- An air-driven piston that turns a gripper by exactly 90° and back.
- It slides in a 16 mm bore, 68 mm long between two flat end caps, which are the stops.
- Air at 5 bar, 6 at most, acts on one end or the other. The middle is open to the atmosphere.
- At mid-length a pinion reaches into the bore: module 1, 16 teeth, 20°, 12 mm wide, axis 13 mm from the bore's and square to it. Its teeth are cut 0.1 mm thin at the pitch circle.
- The pinion's opening in the bore wall runs 8.1 mm to either side of the middle; seals must not cross it in work.
- Torque wanted at the pinion: 0.7 N m.
- Some two million strokes a year, in air that may be damp. 400 pieces a year.

A quarter turn on a pitch radius of 8 mm is 12.6 mm of travel. The caps are 68 mm apart, so a piston 55.4 mm long stops at exactly 90° without any other stop.

At 5 bar the bore gives 201 mm² × 0.5 = 100 N. With some 10 N lost to the seals, 0.7 N m remains.

One piece serves as piston and rack. It is turned from 303 stainless, which cuts well and stands damp air, and then gets a flat 32 mm long for the teeth. The pitch line lies 13 − 8 = 5 mm from the axis. Nine gaps cover the travel, each 0.1 mm wider than half the pitch. With the pinion's thinned teeth that makes 0.2 mm backlash, which is 1.4° of play at the gripper.

An O-ring groove sits 5 mm from each end. At the end of travel the inner edge of the nearer groove is still 15 mm from the middle, well clear of the pinion's opening.

The model, in build123d:

```python
"""Wrist piston."""

import math
from functools import cache
from build123d import *

LEAD_IN = 0.5


def both(value):
    return (-value, value)


WRIST_RANGE = 90
WRIST_Y = 34
MODULE = 1
PINION_TEETH = 16
BACKLASH = 0.1
RACK_TEETH = 9
PITCH_RADIUS = MODULE * PINION_TEETH / 2
RACK_D = 16
RACK_PITCH_LINE = 5
RACK_FLAT = 32
RACK_TRAVEL = math.radians(WRIST_RANGE) * PITCH_RADIUS
RACK_L = 2 * WRIST_Y - RACK_TRAVEL
RING_GROOVE = 2
RING_DEPTH = 1.25
RACK_STEPS, RACK_GROOVES = [(RACK_D - 0.08, RACK_L)], [(RACK_D - 2 * RING_DEPTH, z - RING_GROOVE / 2, RING_GROOVE) for z in (5, RACK_L - 5)]


def block(xs, ys, zs, mode=Mode.ADD):
    with Locations([(min(xs), min(ys), min(zs))]):
        Box(*(abs(b - a) for a, b in (xs, ys, zs)), align=Align.MIN, mode=mode)


def outline(corners, plane=Plane.XY):
    """A sketch through corners (u, v) or (u, v, radius)."""
    with BuildSketch() as sketch:
        Polygon(*[corner[:2] for corner in corners], align=None)
        for u, v, *radius in corners:
            if any(radius):
                fillet(sketch.vertices().sort_by_distance((u, v, 0))[0], radius[0])
    return plane * sketch.sketch


def mirrored(half, axis):
    """Corners of a symmetric outline, from one half; axis 0 turns u round, 1 turns v."""
    return [*half, *(tuple(-value if k == axis else value for k, value in enumerate(corner)) for corner in reversed(half))]


def turned(points, mode=Mode.ADD):
    """A half section (radius, z) revolved about z."""
    revolve(outline(points, Plane.XZ), Axis.Z, mode=mode)


def contour(steps, edge=LEAD_IN):
    """The (radius, z) outline of a stepped shaft from z = 0; steps are (diameter, z of its end), and every outer corner is chamfered."""
    points, start = [], 0
    for k, (d, end) in enumerate(steps):
        r = d / 2
        before, after = (steps[j][0] / 2 if 0 <= j < len(steps) else 0 for j in (k - 1, k + 1))
        points += [(r - edge, start), (r, start + edge)] if r - before > edge > 0 else [(r, start)]
        points += [(r, end - edge), (r - edge, end)] if r - after > edge > 0 else [(r, end)]
        start = end
    return points


def stepped(steps, grooves=(), edge=LEAD_IN, mode=Mode.ADD):
    """A stepped shaft along z with grooves (diameter, z, width)."""
    turned([(0, 0), *contour(steps, edge), (0, steps[-1][1])], mode)
    for d, z, width in grooves:
        outer = max(step for step, end in steps) / 2 + 1
        turned([(d / 2, z), (outer, z), (outer, z + width), (d / 2, z + width)], Mode.SUBTRACT)


def rack_gaps():
    """Where the gaps lie along the rack; the pinion's tooth stands in one of them."""
    first = WRIST_Y - math.pi * MODULE * (RACK_TEETH // 2 + 2)
    return [first + math.pi * MODULE * k for k in range(RACK_TEETH)]


@cache
def make_wrist_piston():
    slope, half, line = math.tan(math.radians(20)), math.pi * MODULE / 4 + BACKLASH / 2, -RACK_PITCH_LINE
    with BuildPart() as rack:
        stepped(RACK_STEPS, RACK_GROOVES)
        block((-RACK_D, line - MODULE), both(RACK_D), [RACK_L / 2 + z for z in both(RACK_FLAT / 2)], Mode.SUBTRACT)
        with BuildSketch(Plane.XZ):
            with Locations([(line, z) for z in rack_gaps()]):
                Polygon(*mirrored([(-1.5 * MODULE, -half - 1.5 * MODULE * slope), (1.25 * MODULE, 1.25 * MODULE * slope - half)], 1), align=None)
        extrude(amount=RACK_D, both=True, mode=Mode.SUBTRACT)
    return rack.part


result = make_wrist_piston()
```
